- Job: hold an encoder magnet on the end of a steel shaft, without the steel drawing off its field.
- Needed: 8 a year, four on motor screws and four on hinge pins.
- Datum: the shaft's end face, on its axis.
- The shaft has a central hole, Ø3 and 5 mm deep. The smallest shaft end is Ø10.
- Magnet: Ø6 × 2.5 mm, magnetised across, bonded in.
- The hinge encoder's face stands 5 mm from the datum. The motor's sensor board stands 6.1 mm from it and carries its chip on that face.
- Nothing may touch the encoder.
- Speed up to 3,600 rpm; no load but the magnet's own.

The same piece serves both encoders if the magnet's face ends 4 mm from the steel: 1 mm remains at the hinge, and 2.1 mm to the motor's board for chip and air gap.

Aluminium doesn't carry the field, so the floor under the magnet is the spacer. It is 4 − 2.5 = 1.5 mm thick. The cup is Ø8 outside with a Ø6.1 seat, which leaves a wall of nearly 1 mm round the magnet and stays inside the smallest shaft.

A spigot Ø2.96 × 4 mm centres it in the shaft's hole with 0.02 mm of glue all round, and ends 1 mm short of the bottom, so the shoulder always seats. The cup is turned from bar: the magnet's seat first, then the spigot.

The part in OpenSCAD (millimetres):

```openscad
// Magnet cup. z runs along the axis from the magnet into the shaft; the shaft's end face, the datum, is at z = 24.7.

$fn = 96;

bond = 0.02;  // glue line on the radius
magnet_r = 3;
magnet_t = 2.5;
screw_z = 24.7;
magnet_z = 20.7;
cup_r = 4;
cup_spigot = [1.5, 4];
chamfer = 0.3;

spigot_r = cup_spigot[0] - bond;
spigot_z = screw_z + cup_spigot[1];

magnet_cup = [
    [0, magnet_z + magnet_t],
    [magnet_r + 0.05, magnet_z + magnet_t],
    [magnet_r + 0.05, magnet_z],
    [cup_r, magnet_z],
    [cup_r, screw_z],
    [spigot_r, screw_z],
    [spigot_r, spigot_z - chamfer],
    [spigot_r - chamfer, spigot_z],
    [0, spigot_z]
];

rotate_extrude()
    polygon(magnet_cup);
```
